One pin a breaker, 50,000 a year, joins the link that closes the contacts to the crossbar that carries them, and must not wander sideways. Measured across from its middle, it passes through the 2 mm link (hole 3.94 mm), turns in 4.15 mm holes in moulded cheeks from 2.9 to 7.9 mm on each side, and lands at the end of 5 mm wide slots in frame sides at 11.5 to 13 mm when the contacts open. If the contacts weld, hooks at 13.1 to 14.6 mm press on it with 183 N each; otherwise the link pushes with up to 320 N, and the room is 31 mm wide.

One straight pin does all three jobs: it joins link and crossbar, stops the opening stroke and takes the hooks. It is 4 mm in diameter and 29.4 mm long, so it reaches just past the hooks and leaves 0.8 mm to each wall.

The link's hole is smaller than the pin, so the pin is pressed into the link and can't walk. It turns in the cheeks with 0.15 mm of play, and no heads or clips are needed.

The hooks load it hardest: 183 N about 6 mm outside the cheek gives 1,100 N mm, or roughly 175 MPa in a 4 mm pin. The link's push is shared by the two cheeks close beside it and gives less. Case-hardening steel bears both, and suits the repeated landings in the frame's slots.

The model, in build123d:

```python
"""Drive pin."""

from build123d import *

DRIVE_L = 29.4


def disc(d, *places):
    with BuildSketch() as s:
        with Locations(*places or [(0, 0)]):
            Circle(d / 2)
    return s.sketch


def pad(sketch, start, end, taper=0, plane=Plane.XY, mode=Mode.ADD):
    """Extrudes a sketch between two levels; a positive taper narrows it on the way."""
    way, level = plane.z_dir * (end - start), plane.offset(start)
    prisms = extrude(level * sketch, way.length, dir=way.normalized(), mode=Mode.PRIVATE).solids()
    if taper:
        prisms = [s.draft(s.faces().filter_by(plane, reverse=True), Plane(level.origin, z_dir=way), taper) for s in prisms]
    add(prisms, mode=mode)


with BuildPart() as p:
    pad(disc(4), -DRIVE_L / 2, DRIVE_L / 2)

result = p.part
```
